A knob for setting the pressure of a steam steriliser, turned in gloves. Heights are from the steel panel's face, along the shaft.

- Shaft: 6 mm, ending at 20 mm. From 8 mm upward it has a flat, 4.6 mm across, which faces down when the knob points up.
- Round the shaft: a film up to 0.8 mm, a nut 16 mm across flats up to 5.8 mm and a 10 mm bush up to 7.5 mm. The knob hides these and doesn't rub on the film.
- Scale marks begin 18 mm from the axis and must stay visible.
- A coloured disc, 24 mm across and 1.5 mm thick, is glued into the front.
- Travel is 270°, at up to 0.15 N m.
- It must not pull off by hand, but must come off for service with a small key from below.
- Wiped with disinfectant. 1,500 a year.

An open cup hides the nut and bush and can be moulded with a skirt and roof about 2 mm thick. It is 31 mm across at the foot, so the scale starts 2.5 mm outside it. At 0.15 N m each of two fingers pushes with 150 / 31 = 5 N, which is easy in gloves.

Inside, a hub starts 1 mm above the end of the bush. Its D-shaped bore fits closely, at 6.15 mm, only over the last 5 mm. Below that it widens toward 6.4 mm, which guides the shaft in and helps the core out. The shaft's end meets the roof and holds the skirt 0.7 mm off the film.

An M3 set screw presses on the flat. A block on the hub gives it 5.9 mm of thread in the ABS, about two diameters. The thread and the key's hole through the skirt are drilled after moulding, so the mould needs no side core.

The disc's recess lies above the hub, so the disc covers any sink mark. A notch in the rim shows the setting.

The part in FreeCAD (millimetres):

```python
"""Pressure knob, pointing toward +y.

z = 0 is its foot, 1.5 mm above the panel's face. Only SHAFT_END and KNOB_Z are heights from the panel.
"""

import math

import FreeCAD as App
import Part
from FreeCAD import Vector

SHAFT_D, SHAFT_FLAT, SHAFT_END = 6, 4.6, 20
KNOB_Z, KNOB_D, KNOB_H, KNOB_WALL, KNOB_HUB, KNOB_SEAT, KNOB_CAP, INLAY_T = 1.5, 31, 22, 2, 7, 5, 24, 1.5
GRUB_Z, GRUB_Y = 14.5, SHAFT_FLAT - SHAFT_D / 2 + 6  # an M3 x 6 set screw on the flat, from below


def polygon(points):
    return Part.makePolygon(points + points[:1])


def turned(profile):
    """A body of revolution about z from its (r, z) outline."""
    face = Part.Face(polygon([Vector(r, 0, z) for r, z in profile]))
    return face.revolve(Vector(0, 0, 0), Vector(0, 0, 1), 360)


def flatted(low, high, grow=0, draft=0):
    """The 6 mm shaft with its flat."""
    r = (SHAFT_D + grow) / 2
    flat = SHAFT_D / 2 - SHAFT_FLAT - grow / 2
    inset = (high - low) * math.tan(math.radians(draft))
    shaft = turned([(0, low), (r, low), (r - inset, high), (0, high)])
    beyond = Part.Face(polygon([
        Vector(-SHAFT_D, flat, low),
        Vector(-SHAFT_D, flat + inset, high),
        Vector(-SHAFT_D, -SHAFT_D, high),
        Vector(-SHAFT_D, -SHAFT_D, low),
    ])).extrude(Vector(2 * SHAFT_D, 0, 0))
    return shaft.cut(beyond)


def knob_hub():
    low, high = GRUB_Z - 3.5, SHAFT_END - KNOB_Z
    hub = turned([(0, KNOB_HUB), (4.7, KNOB_HUB), (4.9, high), (0, high)])

    def outline(z, grow):
        x = 8.4 / 2 + grow
        return polygon([Vector(-x, -GRUB_Y - grow, z), Vector(x, -GRUB_Y - grow, z),
                        Vector(x, grow, z), Vector(-x, grow, z)])

    boss = Part.makeLoft([outline(low, 0), outline(high, (high - low) * math.tan(math.radians(1)))], True, True)
    hub = hub.fuse(boss).removeSplitter()
    hub = hub.cut(flatted(KNOB_HUB, high - KNOB_SEAT, 0.4, 1))
    return hub.cut(flatted(KNOB_HUB, high, 0.15))


def index_line(top):
    """The line that a knob is read by."""
    return Part.makeBox(0.8, KNOB_D / 4, 0.4, Vector(-0.4, KNOB_D / 4, top - 0.4))


def pressure_knob_moulding():
    r, roof = KNOB_D / 2, SHAFT_END - KNOB_Z
    knob = turned([(r - KNOB_WALL, 0), (r, 0), (r - 1.3, KNOB_H - 0.7), (r - 2, KNOB_H), (KNOB_CAP / 2 + 0.1, KNOB_H), (KNOB_CAP / 2 + 0.05, KNOB_H - INLAY_T),
                   (0, KNOB_H - INLAY_T), (0, roof), (r - KNOB_WALL - 1.1, roof)])
    corner = [e for e in knob.Edges if isinstance(e.Curve, Part.Circle) and abs(e.CenterOfMass.z - roof) < 1e-4]
    knob = knob.makeFillet(KNOB_WALL / 2, corner)  # inside, between skirt and roof
    knob = knob.cut(index_line(KNOB_H))
    return knob.fuse(knob_hub()).removeSplitter()


def grub_hole(d, low, high):
    return Part.makeCylinder(d / 2, high - low, Vector(0, -low, GRUB_Z), Vector(0, -1, 0))


knob = pressure_knob_moulding()
knob = knob.cut(grub_hole(3, 0, GRUB_Y + 1))
knob = knob.cut(grub_hole(3.3, GRUB_Y + 1, KNOB_D))

result = knob
Part.show(result)
```
